Wall arm and fixed housing of an outdoor motorized camera bracket; 30,000 a year. Datum: vertical pan axis and the drive deck's underside. The wall is at x = 142.5 mm.
- Deck: 49.2 mm disc, 2 thick, on four ST2.2 x 9.5 screws at radius 21, at 56, 131, 229 and 304 degrees. A slot 2 wide, from radius 22.4 outward at 260 degrees, clocks it.
- Below it: motor can, 28 across and 19 deep, centred at x = -6.4.
- Turning cap: outside radius 27.6. Its rim is 2.35 up, with inside radius 26.5, stepping in to 25.3 at 7.35 up. Parts inside it sweep radius 24.2.
- Circuit board: 60 x 22 x 1.6, its nose tapered to 20 over 8 mm, 25.2 wide at the wall end, centred at x = 94, top face 11 down. It enters from the wall. Seven 0.9 mm wires run from the cup, under the board, to its wall end.
- Cable cover: tub 33 x 38, from 2.4 up to 35.7 down, four ST2.2 screws at y = ±22.5, 9 and 28.5 down. Its flange, at x = 137, carries a 1.5 mm foam gasket; its screw ears bear at x = 138. A 4 mm lead leaves it by a grommet 28.5 down, straight back or along the wall.
- 4 mm wall screws, within 80 x 70 mm of wall.
- 51 N down at x = -14. Sun, rain, -25 to 55 C.

Everything enters either from above the cup or from the wall, so cup, arm and wall plate can be one moulding without a seam. ASA takes sunlight unpainted.

The outside draws up and down from its widest level. The tunnel widens toward the wall, so one long slide clears it, together with the plate's hollow back. The tunnel's walls are 2.3 mm. At x = 76 the section is about 27.6 x 23.8 mm with a crowned top and carries 51 x 90 = 4,600 N mm, which over about 1,160 mm³ is 4 MPa.

Four ribbed bosses carry the deck and a rib enters its slot. A lip of 26 mm radius stands inside the cap's skirt with a 0.5 mm gap, above a shoulder that falls outward.

Grooved rails take the board, beginning in a funnel that guides its nose into both grooves. Two screws at the top corners of the plate take the overhang and one at the bottom steadies it. Two 4.6 mm notches in the rim, at y = ±13, let a lead out and drain the hollow back, and two 2 mm holes drain cup and arm. The lower screw's boss parts the hollow back at its foot: with a notch on one side only, the other half could hold water about 6 mm deep.

The model, in CadQuery:

```python
"""Arm. Z is the pan axis, and the deck's underside is at z = 48."""

import math
import cadquery as cq

WALL = 2.3
DRAFT = 1.5  # faces that show
INNER_DRAFT = 0.6  # ribs, bosses and bores
RIB = 1.3
SMALL_PILOT = 1.7
SMALL_BOSS = 4.4
DRUM_R = 27.6
WIDEST_Z = 38  # cup, arm and wall plate draw from this level
DOME_Z, DOME_R = 21.3, 25.8  # lowest point, and radius at the rim
CUP_Z = 28.5
SEAM_Z, SEAM_GAP = 50, 0.7
SEAM_FALL = 0.35  # the seam's floor sheds rain outward
LIP_R = 26
LIP_H = 5
BORE_R = 24.85  # at the lip
DECK_Z = 48  # the deck's seat and the motor's face
BOSS_R, BOSS_ANGLES = 21, (56, 131, 229, 304)  # four bosses carry the deck
BOSS_HOLE_DEPTH = 10
DRAIN, WEEP_X = 2, 128.5  # one hole under the cup, one at the low end of the arm
ARM_ROWS = [
    (20, 11.8, 28.9, 47.2, 0.85),
    (48, 12.8, 27.6, 47.5, 0.80),
    (76, 13.8, 24.0, 47.8, 0.75),
    (104, 14.9, 18.2, 48.1, 0.70),
    (132, 16.0, 10.1, 48.4, 0.65),
]
ARM_CORNER, ARM_BLEND = 3, 1.5  # lower edges, and the blend into the cup
COLLAR_ROWS = [(121, 13.2, 14.5, 47.6, 0.65), (131.5, 20.8, 11.5, 53, 0.65)]  # the flare into the wall plate
COLLAR_LEAN = 8
LEDGE_Z, LEDGE_W = 39.7, 1.4  # the flare steps in under the arm's shoulders
BAND_X, BAND_PITCH, BAND_COUNT = 70.7, 7, 4  # raised chevrons
BAND_W, BAND_H, BAND_POINT = 2, 0.5, 14
WALL_X = 142.5
PLATE_X = 130.3  # front face
PLATE_HALF, PLATE_TOP = 34, 56.5
PLATE_FOOT_HALF, PLATE_FOOT_Z = 28.5, 4.2  # the lower corners of the shield
PLATE_CORNER, PLATE_EDGE = 5, 1.2
PLATE_BACK_X = 133  # floor of its hollow back
WALL_HOLES = [(-28.5, 51), (28.5, 51), (0, 4.5)]  # y, z
WALL_HOLE, WALL_BOSS = 4.5, 8.4  # for 4 mm wall screws
RECESS_X, RECESS_R = 133.7, 5
NOTCH_Y, NOTCH_W = 13, 4.6  # one each side of the lower screw, whose boss dams the hollow back: they drain it, and let the lead out on a solid wall
SEAT_ROW = (131.2, 16.5, 12.3, 50.4, 0.65)
FLARE_ROW = (123, 10.6, 16.5, 45.3, 0.65)
SEAT_DRAFT, FRAME_X, FRAME_W = 3, 136, 1.4  # the frame's edge presses the gasket by a third
COVER_EAR_X = 138
LEAD_Z = 19.5  # the grommet's height
COVER_SCREW_Y, COVER_SCREW_ZS = 22.5, (LEAD_Z, 39)  # the lower pair in line with a pull on the lead
COVER_HOLES = [(side * COVER_SCREW_Y, z) for z in COVER_SCREW_ZS for side in (-1, 1)]
COVER_HOLE_DEPTH = 5.8
BOARD_L, BOARD_W, BOARD_T = 60, 22, 1.6
BOARD_X, BOARD_Z = 94, 37  # middle of its bare upper face
BOARD_PLAY = 0.15  # each side
RAIL_END_X, RAIL_Y, RAIL_H = 116, 10, 5.8
FUNNEL_L, FUNNEL_W, FUNNEL_H = 3, 25, 4.6  # the mouth of the two grooves
DECK_T = 2
STOP_ANGLE = 80
NOTCH_R = 22.4


def run(height, angle):
    """How far a face leans over a height."""
    return height * math.tan(math.radians(angle))


def polar(radius, angle):
    return radius * math.cos(math.radians(angle)), radius * math.sin(math.radians(angle))


def arc_middle(start, end, tangent):
    """The middle of the arc that leaves start along this tangent."""
    chord = cq.Vector(*end) - cq.Vector(*start)
    toward = cq.Vector(*tangent).normalized() + chord.normalized()
    middle = cq.Vector(*start) + toward * (chord.Length / toward.Length ** 2)
    return middle.x, middle.y


def corner_ends(x, z, radius, lean):
    """Where the round begins on a flat underside, and where it ends on the side that leans out above it."""
    leg = radius * math.tan(math.radians(45 - lean / 2))
    return (x - leg, z), (x + leg * math.sin(math.radians(lean)), z + leg * math.cos(math.radians(lean)))


def loft(sections, ruled=False):
    return cq.Workplane(obj=cq.Solid.makeLoft(sections, ruled))


def rounded(corners, plane):
    """A polygon of (x, y, corner radius)."""
    outline = cq.Workplane(plane).polyline([corner[:2] for corner in corners]).close().val()
    for x, y, radius in corners:
        if radius:
            place = plane.toWorldCoords((x, y))
            nearest = min(outline.Vertices(), key=lambda v: (v.Center() - place).Length)
            outline = outline.fillet2D(radius, [nearest])
    return outline


def radial_rib(angle, inner, outer, z0, z1, thickness=RIB):
    """A drafted rib that stands on z0, of this thickness at its top."""
    grow = run(z1 - z0, INNER_DRAFT)
    return (
        cq.Workplane("XY", origin=((inner + outer) / 2, 0, z0))
        .rect(outer - inner + 2 * grow, thickness + 2 * grow)
        .extrude(z1 - z0, taper=INNER_DRAFT)
        .rotate((0, 0, 0), (0, 0, 1), angle)
    )


def pilot_hole(depth):
    """The cored hole for a tapping screw, down from its chamfered mouth at z = 0."""
    mouth = SMALL_PILOT / 2 + 0.04
    return (
        cq.Workplane("XZ")
        .polyline([(0, 0), (mouth + 0.3, 0), (mouth, -0.3), (mouth - run(depth, INNER_DRAFT), -depth), (0, -depth)])
        .close()
        .revolve(360, (0, 0, 0), (0, 1, 0))
    )


def arm_section(x, half, z0, z1, fullness, lean=DRAFT, corner=ARM_CORNER):
    """Across the arm: a crowned top, flat sides that lean in from the widest level, a flat underside."""
    foot, rise = half - run(WIDEST_Z - z0, lean), (z1 - WIDEST_Z) * fullness
    low, high = corner_ends(foot, z0, corner, lean)
    crown = [(half, WIDEST_Z), (half - run(rise, DRAFT), WIDEST_Z + rise), (half * fullness, z1), (0, z1)]
    return (
        cq.Workplane("YZ", origin=(x, 0, 0))
        .moveTo(-half, WIDEST_Z)
        .lineTo(-high[0], high[1])
        .tangentArcPoint((-low[0], low[1]), relative=False)
        .lineTo(*low)
        .tangentArcPoint(high, relative=False)
        .lineTo(half, WIDEST_Z)
        .bezier(crown)
        .bezier([(-y, z) for y, z in reversed(crown)])
        .close()
        .val()
    )


def inset(row, by, along=0):
    x, half, z0, z1, fullness = row
    return x + along, half - by, z0 + by, z1 - by, fullness


def seat_section(x, by=0):
    """The opening in the back of the wall plate at x, made smaller by a wall or a play."""
    along = x - SEAT_ROW[0]
    return arm_section(*inset(SEAT_ROW, by - run(along, SEAT_DRAFT), along), COLLAR_LEAN, ARM_CORNER - by)


def shield(x, by=0):
    """The wall plate's outline at x."""
    half, foot, top = PLATE_HALF - by, PLATE_FOOT_HALF - by, PLATE_TOP - by
    shoulder, foot_z = half - run(top - WIDEST_Z, DRAFT), PLATE_FOOT_Z + by
    side_y, side_z = arc_middle((half, WIDEST_Z), (foot, foot_z), (-run(1, DRAFT), -1))
    outline = (
        cq.Workplane("YZ", origin=(x, 0, 0))
        .moveTo(-half, WIDEST_Z)
        .lineTo(-shoulder, top)
        .lineTo(shoulder, top)
        .lineTo(half, WIDEST_Z)
        .threePointArc((side_y, side_z), (foot, foot_z))
        .threePointArc((0, by), (-foot, foot_z))
        .threePointArc((-side_y, side_z), (-half, WIDEST_Z))
        .close()
        .val()
    )
    return outline.fillet2D(PLATE_CORNER - by, [v for v in outline.Vertices() if abs(v.Z - WIDEST_Z) > 1])


def recess(y, z, grow=0, depth=0):
    """Room for a wall screw's head and its floor, which leans with the draft; open to the nearest edge."""
    radius, reach, up = RECESS_R + grow, 12, 1 if z > WIDEST_Z else -1
    splay = radius + run(reach, 3)
    if y:
        side = math.copysign(1, y)
        corners = [(-side * radius, -radius, radius), (side * reach, -radius, 0), (side * reach, reach, 0), (-side * splay, reach, 0)]
    else:
        corners = [(-radius, radius, radius - 0.2), (radius, radius, radius - 0.2), (splay, -reach, 0), (-splay, -reach, 0)]
    floor = cq.Plane(origin=(RECESS_X + depth, y, z), xDir=(0, 1, 0), normal=(1, 0, -up * run(1, INNER_DRAFT)))
    return cq.Solid.extrudeLinear(rounded(corners, floor), [], cq.Vector(-8, 0, 0))


def arm_skin():
    """The outside of cup, arm and wall plate, as one solid."""
    # the front face draws both ways from the widest level
    ends = [(PLATE_X + run(abs(z - WIDEST_Z), 1), z) for z in (-1, WIDEST_Z, PLATE_TOP + 1)]
    front = (
        cq.Workplane("XZ")
        .polyline([*ends, (WALL_X + 1, PLATE_TOP + 1), (WALL_X + 1, -1)])
        .close()
        .extrude(PLATE_HALF + 1, both=True)
    )
    plate = (
        cq.Workplane(obj=cq.Solid.extrudeLinear(shield(WALL_X), [], cq.Vector(PLATE_X - WALL_X - 1, 0, 0)))
        .intersect(front)
        .edges()
        .filter(lambda e: e.BoundingBox().xmax < PLATE_BACK_X and abs(e.Center().z - WIDEST_Z) > 1)
        .fillet(PLATE_EDGE)
    )
    for y, z in WALL_HOLES:
        plate = plate.cut(recess(y, z))

    chevrons = cq.Workplane("XY")
    for k in range(BAND_COUNT):
        x, knee = BAND_X + k * BAND_PITCH, ARM_ROWS[2][1] - 1.2 + 0.25 * k
        edge = [(x, -20), (x, -knee), (x - BAND_POINT, 0), (x, knee), (x, 20)]
        chevrons = chevrons.polyline(edge + [(u + BAND_W, v) for u, v in reversed(edge)]).close()
    bands = loft(
        [arm_section(x, half + BAND_H, z0 + 1.5, z1 + BAND_H, full) for x, half, z0, z1, full in ARM_ROWS]
    ).intersect(chevrons.extrude(PLATE_TOP))

    collar = (
        loft([arm_section(*row, COLLAR_LEAN) for row in COLLAR_ROWS], ruled=True)
        .intersect(cq.Workplane("XY").box(400, 400, LEDGE_Z, centered=(True, True, False)))
        .union(loft([arm_section(x, half - LEDGE_W, z0 + LEDGE_W, z1, full, COLLAR_LEAN) for x, half, z0, z1, full in COLLAR_ROWS], ruled=True))
    )

    shoulder_z = SEAM_Z - SEAM_GAP / 2
    rim_r, lip_top = DRUM_R - run(WIDEST_Z - CUP_Z, DRAFT), shoulder_z + LIP_H
    rim_low, rim_high = corner_ends(rim_r, CUP_Z, 1, DRAFT)
    cup = (
        cq.Workplane("XZ")
        .moveTo(0, DOME_Z)
        .threePointArc(arc_middle((0, DOME_Z), (DOME_R, CUP_Z), (1, 0)), (DOME_R, CUP_Z))
        .lineTo(*rim_low)
        .tangentArcPoint(rim_high, relative=False)
        .lineTo(DRUM_R, WIDEST_Z)
        .lineTo(DRUM_R - run(shoulder_z - WIDEST_Z, DRAFT), shoulder_z)
        .lineTo(LIP_R, shoulder_z + SEAM_FALL)
        .lineTo(LIP_R - run(LIP_H, DRAFT), lip_top)
        .lineTo(0, lip_top)
        .close()
        .revolve(360, (0, 0, 0), (0, 1, 0))
    )
    skin = (
        cup.union(loft([arm_section(*row) for row in ARM_ROWS]))
        .union(collar)
        .union(bands)
        .union(plate)
        .edges("%BSPLINE")
        .filter(lambda e: all(ARM_ROWS[0][0] < v.X < DRUM_R for v in e.Vertices()))
        .fillet(ARM_BLEND)
    )
    weep = cq.Workplane("XY", origin=(WEEP_X, 0, ARM_ROWS[-1][2])).circle(DRAIN / 2).extrude(2 * WALL)
    return skin.cut(weep)


def cup_bore():
    """The plain inside of the cup."""
    top = SEAM_Z + LIP_H
    floor_z = CUP_Z + 1.8
    middle, corner = (0, DOME_Z + WALL), (BORE_R - run(top - floor_z, INNER_DRAFT), floor_z)
    return (
        cq.Workplane("XZ")
        .moveTo(*middle)
        .threePointArc(arc_middle(middle, corner, (1, 0)), corner)
        .lineTo(BORE_R, top)
        .lineTo(0, top)
        .close()
        .revolve(360, (0, 0, 0), (0, 1, 0))
    )


def cup_room():
    """The inside of the cup, round the bosses that carry the deck and the key that clocks it."""
    height = DECK_Z - DOME_Z
    room = cup_bore()
    for angle in BOSS_ANGLES:
        x, y = polar(BOSS_R, angle)
        boss = cq.Solid.makeCone(SMALL_BOSS / 2 + run(height, INNER_DRAFT), SMALL_BOSS / 2, height, cq.Vector(x, y, DOME_Z))
        room = (
            room.cut(boss)
            .cut(radial_rib(angle, BOSS_R + 1.5, DRUM_R, DOME_Z, DECK_Z - 1, 1))
            .union(pilot_hole(BOSS_HOLE_DEPTH).translate((x, y, DECK_Z)))
        )
    drain = cq.Workplane("XY", origin=(0, 0, DOME_Z - 0.3)).circle(DRAIN / 2).extrude(WALL + 0.5)
    return room.cut(radial_rib(STOP_ANGLE + 180, NOTCH_R + 0.5, DRUM_R, DOME_Z, DECK_Z + DECK_T + 1)).union(drain)


def board_rail(side):
    """A rib along the arm's wall, grooved for the board's edge; the groove begins in a funnel, and its end stops the board."""
    middle, stop_x, start_x = BOARD_Z - BOARD_T / 2, BOARD_X - BOARD_L / 2 - BOARD_PLAY, ARM_ROWS[0][0] - 1
    slot, floor, throat_x = BOARD_T + 2 * BOARD_PLAY, BOARD_W / 2 + BOARD_PLAY, RAIL_END_X - FUNNEL_L
    grow, widen = run(RAIL_END_X - start_x, INNER_DRAFT), run(throat_x - stop_x, INNER_DRAFT)

    def across(x, y0, y1, height):
        return cq.Workplane("YZ", origin=(x, side * (y0 + y1) / 2, middle)).rect(y1 - y0, height).val()

    rail = loft([across(start_x, RAIL_Y - grow, PLATE_HALF, RAIL_H + 2 * grow), across(RAIL_END_X, RAIL_Y, PLATE_HALF, RAIL_H)], ruled=True)
    groove = [(stop_x, floor, slot), (throat_x, floor + widen, slot + 2 * widen), (RAIL_END_X, FUNNEL_W / 2, FUNNEL_H)]
    return rail.cut(loft([across(x, RAIL_Y - 2, y, height) for x, y, height in groove], ruled=True))


def arm_room():
    """The tunnel through the arm and the hollow back of the wall plate, all open toward the wall."""
    depth = WALL_X - PLATE_BACK_X
    along = cq.Vector(1, 0, 0)
    room = loft([shield(PLATE_BACK_X, WALL + run(depth, 1)), shield(WALL_X, WALL)], ruled=True)
    for y, z in WALL_HOLES:
        boss = cq.Solid.makeCone(WALL_BOSS / 2 + run(depth, 1), WALL_BOSS / 2, depth, cq.Vector(PLATE_BACK_X, y, z), along)
        room = room.cut(recess(y, z, grow=1.8, depth=WALL)).cut(boss)

    # ribs from the opening to the top screws and to the rim
    rib_h = FRAME_X - PLATE_BACK_X - 0.4
    for side in (1, -1):
        room = room.cut(
            cq.Workplane("YZ", origin=(PLATE_BACK_X, 0, 0))
            .transformed(offset=(side * 19, 47, 0), rotate=(0, 0, side * 23))
            .rect(18, RIB + 0.2)
            .extrude(rib_h, taper=1)
        )
    for y, z in COVER_HOLES:
        rib = cq.Workplane("YZ", origin=(PLATE_BACK_X, y, z)).rect(22, RIB + 0.2).extrude(rib_h, taper=1)
        boss = cq.Solid.makeCone(SMALL_BOSS / 2 + 0.1, SMALL_BOSS / 2, COVER_EAR_X - PLATE_BACK_X, cq.Vector(PLATE_BACK_X, y, z), along)
        room = room.cut(rib).cut(boss)
    room = room.cut(loft([seat_section(PLATE_BACK_X, -FRAME_W - 0.4), seat_section(FRAME_X, -FRAME_W)], ruled=True))

    # the tunnel
    tunnel = loft([arm_section(*inset(row, WALL), corner=1.2) for row in ARM_ROWS])
    for side in (1, -1):
        tunnel = tunnel.cut(board_rail(side))
    tunnel = tunnel.union(loft([arm_section(*FLARE_ROW, COLLAR_LEAN), seat_section(SEAT_ROW[0]), seat_section(FRAME_X + 0.1)], ruled=True))
    room = room.union(tunnel)

    room = room.union(
        cq.Workplane("YZ", origin=(WALL_X, 0, 0))
        .pushPoints(WALL_HOLES)
        .circle(WALL_HOLE / 2)
        .extrude(RECESS_X - WALL_X - 0.5)
    )
    pilot = pilot_hole(COVER_HOLE_DEPTH).val()
    for y, z in COVER_HOLES:
        room = room.union(cq.Workplane(obj=pilot.moved(cq.Plane.named("YZ", (COVER_EAR_X, y, z)).location)))
    notch = [(WALL_X, -NOTCH_W / 2 - 0.3, 0), (WALL_X - NOTCH_W, -NOTCH_W / 2, 2), (WALL_X - NOTCH_W, NOTCH_W / 2, 2), (WALL_X, NOTCH_W / 2 + 0.3, 0)]
    for side in (1, -1):
        outline = rounded(notch, cq.Plane.named("XY", (0, side * NOTCH_Y, 0)))
        room = room.union(cq.Workplane(obj=cq.Solid.extrudeLinear(outline, [], cq.Vector(0, 0, 5))))
    return room


result = arm_skin().cut(cup_room()).cut(arm_room())
```
